An arm brace of 1.3 kg hangs from a shoulder harness by two webbing straps. Each strap needs an attachment on the outside of the brace's upper shell.

Requirements:
- Shell: 3 mm thick, curved to a radius of about 45 mm, with one 4.1 mm hole for each attachment, about 16 mm below the shell's upper edge.
- Strap: 25 mm wide and 1.5 mm thick. It is looped through the part and folded back, and must be replaceable.
- The two straps leave at slightly different angles, so the part must suit either direction.
- Worst load: the brace's 13 N plus 60 N pressed down on its forearm, all on one strap.
- No sharp edges toward clothing.
- 6,000 a year; indoors, wiped clean.

With one hole in the shell, the part is a shield on a single 4 mm rivet. It can be set at the angle of its strap before the rivet is closed, so the same moulding serves both places.

A round boss, 10 mm across and 2 mm high, stands the shield off the curved shell. It needs only a small seat on the curve. The slot lies some 15 mm past the shell's upper edge, so the 1.5 mm webbing passes behind the bar clear of the shell.

The slot is 29 × 3.6 mm, 33 mm from the rivet. The bar beyond it is about 6 mm deep and 2.5 thick. Under 73 N it bends to roughly 18 MPa (73 × 29 / 8 over 15 mm³, as its edges are rounded), which plain PA6 bears.

The shield widens from a rounded tip to 41 mm, so that there is material beside the slot. Its outer rim is rounded for clothing, by 1 mm at the front and 0.5 mm at the back.

The rim's back edge faces the wearer's clothing past the shell, and the webbing bears on the slot's edges. Square, they would miss the need for no sharp edges, so the slot's edges too are rounded by 0.5 mm, on both faces. A two-plate mould parted 0.5 mm above the shield's back forms it all without slides.

The model, in FreeCAD:

```python
"""Anchor."""

import math
import FreeCAD as App
import Part
from FreeCAD import Vector

ANCHOR_W, ANCHOR_TIP, ANCHOR_TOP, ANCHOR_T, ANCHOR_BOSS, ANCHOR_SLOT = 41, 8.5, 41, 2.5, 2, 33
RIVET_D = 4
WEBBING_W = 25


def tan(degrees):
    return math.tan(math.radians(degrees))


def peg(d, start, end, draft=0.6):
    """A drafted boss or core pin along z, d across at its start."""
    way = Vector(0, 0, end - start)
    return Part.makeCone(d / 2, d / 2 - abs(end - start) * tan(draft), abs(end - start), Vector(0, 0, start), way)


def arc(*points):
    return Part.Arc(*[Vector(x, y, ANCHOR_BOSS) for x, y in points]).toShape()


def line(*points):
    return Part.LineSegment(*[Vector(x, y, ANCHOR_BOSS) for x, y in points]).toShape()


half = ANCHOR_W / 2
front = ANCHOR_BOSS + ANCHOR_T
shield = Part.Wire([
    arc((-6.5, -5.5), (0, -ANCHOR_TIP), (6.5, -5.5)),
    arc((6.5, -5.5), (16.5, 12), (half, ANCHOR_TOP - 3)),
    arc((half, ANCHOR_TOP - 3), (0, ANCHOR_TOP), (-half, ANCHOR_TOP - 3)),
    arc((-half, ANCHOR_TOP - 3), (-16.5, 12), (-6.5, -5.5)),
])
anchor = Part.Face(shield).extrude(Vector(0, 0, ANCHOR_T))
corners = [e for e in anchor.Edges if isinstance(e.Curve, Part.Line) and e.CenterOfMass.y > 30]
anchor = anchor.makeFillet(5, corners)
anchor = anchor.makeFillet(1, [e for e in anchor.Edges if e.CenterOfMass.z > front - 0.001])

slot_end = (WEBBING_W + 4) / 2
slot_r = 3.6 / 2
x = slot_end - slot_r
low, high = ANCHOR_SLOT - slot_r, ANCHOR_SLOT + slot_r
slot = Part.Wire([
    line((-x, low), (x, low)),
    arc((x, low), (slot_end, ANCHOR_SLOT), (x, high)),
    line((x, high), (-x, high)),
    arc((-x, high), (-slot_end, ANCHOR_SLOT), (-x, low)),
])
anchor = anchor.cut(Part.Face(slot).extrude(Vector(0, 0, ANCHOR_T))).Solids[0]

back_edges = [e for e in anchor.Edges if e.CenterOfMass.z < ANCHOR_BOSS + 0.001]
slot_edges = [
    e for e in anchor.Edges
    if e.CenterOfMass.z > front - 0.001
    and abs(e.CenterOfMass.x) < slot_end
    and abs(e.CenterOfMass.y - ANCHOR_SLOT) < slot_r + 0.1
]
anchor = anchor.makeFillet(0.5, back_edges + slot_edges)  # the rim's back faces clothing, and the webbing bears on the slot's edges
anchor = anchor.fuse(peg(10, ANCHOR_BOSS, 0, 10)).removeSplitter()
anchor = anchor.cut(Part.makeCylinder(RIVET_D / 2 + 0.05, front + 2, Vector(0, 0, -1)))

result = anchor
Part.show(result)
```
